Floor of a lifting drone's centre frame, under six arms and above the landing gear. Datum: centre, x along the first arm, arms every 60°.
- Each arm: Ø12 spigot, 2.5 mm high with 0.5 mm chamfer, at radius 361, pulling outward with 6.7 kN; M5 at radii 354 and 368, ±25 aside, and at radius 215, ±23.
- M5 posts: six at radius 252 midway between arms; four at radius 120, from 45°.
- Leg flanges at (±178, ±190), M5 at ±25, ±22 from there.
- M4: radius 279 midway between arms; radii 52 and 82 at 75°, 195°, 315°.
- Sockets 16 × 32 at (±245, ±66), M3 at ±22 in y.
- 8 mm grommet holes: (-16, 170), (±40, 170).
- Cover's inside: flats at 298, shoulders ±62 at radius 308 to ±40 at 378.
- Electrics above; spray and dust below. 60 a year.

The arms' pull sets the material. A spigot bears on 12 mm × 2 mm of full diameter, so 6.7 kN gives 280 MPa. That is about the yield of 6061, so I take 7075-T6, at about 500 MPa.

A 3 mm sheet swallows the 2.5 mm spigot whole. Across the tongue at the spigot, 63 mm of metal is left beside the hole, and the pull there is only 35 MPa.

The outline is a hexagon, 290 mm to its flats, with a tapering tongue under each arm out to 376 mm. That keeps it inside the cover. I leave the middle closed, without lightening windows, because it keeps spray off the electrics.

The laser cuts the outline, sockets and screw holes. Only the six spigot holes are reamed afterwards in a jig, since they carry load and place the arms.

CAD program (CadQuery, mm):

```python
"""Lower plate."""

import math
import cadquery as cq

ARMS = range(0, 360, 60)
SIDES = range(30, 360, 60)                  # the flats of the hexagon
SHOULDER_END = 376
BRACKET_R = 279
PLATE_T = 3
LOWER_FLAT = 290
TONGUE_ROOT = 56
POST_R = 252
INNER_POST_R, INNER_POSTS = 120, range(45, 360, 90)                               # thrust squeezes the upper plate; these keep its middle from buckling
ROOT_HALF = 33
ROOT_SCREWS = [(x, y) for x in (354, 368) for y in (-25, 25)]
SPIGOT_R = 361
SPIGOT_D = 12
CLAMP_R = 215
CLAMP_SCREW = 23
LEG_X = 178
LEG_Y = 190
LEG_SCREWS = [(x, y) for x in (-25, 25) for y in (-22, 22)]
HOOK_LEAD, AERIAL_LEADS, GROMMET_HOLE = (-16, 170), [(-40, 170), (40, 170)], 8
BUS_RINGS = {"Minus ring": 52, "Plus ring": 82}
BUS_POSTS = (75, 195, 315)
SOCKET_AT, SOCKET_SIZE, SOCKET_SCREW = (245, 66), (16, 32), 22
CLEAR = {3: 3.4, 4: 4.5, 5: 5.5, 6: 6.6}


def sin(a):
    return math.sin(math.radians(a))


def cos(a):
    return math.cos(math.radians(a))


def turned(x, y, a):
    return x * cos(a) - y * sin(a), x * sin(a) + y * cos(a)


def star(flat, end, end_half, root_half):
    """A hexagon with a tongue at each corner."""
    root = (flat - root_half * sin(30)) / cos(30)
    return [turned(x, y, a) for a in ARMS for x, y in ((root, -root_half), (end, -end_half), (end, end_half), (root, root_half))]


def round_arms(points, angles=ARMS):
    return [turned(x, y, a) for a in angles for x, y in points]


def corners_of(x, y):
    return [(i * x, j * y) for i in (-1, 1) for j in (-1, 1)]


CLAMP_SCREWS = [(CLAMP_R, -CLAMP_SCREW), (CLAMP_R, CLAMP_SCREW)]
FRAME_POSTS = round_arms([(POST_R, 0)], SIDES) + round_arms([(INNER_POST_R, 0)], INNER_POSTS)
PLATE_SCREWS = round_arms(ROOT_SCREWS) + FRAME_POSTS
FRAME_SCREWS = PLATE_SCREWS + round_arms(CLAMP_SCREWS)
SPIGOT_HOLES = round_arms([(SPIGOT_R, 0)])
LEG_BOLTS = [(x + u, y + v) for x, y in corners_of(LEG_X, LEG_Y) for u, v in LEG_SCREWS]
RING_POSTS = round_arms([(r, 0) for r in BUS_RINGS.values()], BUS_POSTS)
LEADS = [HOOK_LEAD, *AERIAL_LEADS]
SOCKET_SCREWS = [(x, y + v) for x, y in corners_of(*SOCKET_AT) for v in (-SOCKET_SCREW, SOCKET_SCREW)]


def from_axis(edge):
    return math.hypot(edge.Center().x, edge.Center().y)


def plate_blank(flat):
    return (
        cq.Workplane("XY")
        .polyline(star(flat, SHOULDER_END, ROOT_HALF, TONGUE_ROOT)).close()
        .extrude(PLATE_T)
        .edges("|Z").filter(lambda e: from_axis(e) < 350).fillet(12)    # roots of the tongues
        .edges("|Z").filter(lambda e: from_axis(e) > 350).fillet(2)     # ends of the tongues
    )


def lower_blank():
    """The closed floor of the electrics' bay."""
    sockets = (
        cq.Workplane("XY")
        .pushPoints(corners_of(*SOCKET_AT))
        .rect(SOCKET_SIZE[0] + 0.6, SOCKET_SIZE[1] + 0.6)
        .extrude(PLATE_T)
        .edges("|Z").fillet(3.5)
    )
    return plate_blank(LOWER_FLAT).cut(sockets)


plate = (
    lower_blank()
    .faces(">Z").workplane(origin=(0, 0, 0))
    .pushPoints(FRAME_SCREWS + LEG_BOLTS).hole(CLEAR[5])
    .pushPoints(round_arms([(BRACKET_R, 0)], SIDES) + RING_POSTS).hole(CLEAR[4])
    .pushPoints(LEADS).hole(GROMMET_HOLE)
    .pushPoints(SOCKET_SCREWS).hole(CLEAR[3])
    .pushPoints(SPIGOT_HOLES).hole(SPIGOT_D)
)

result = plate
```
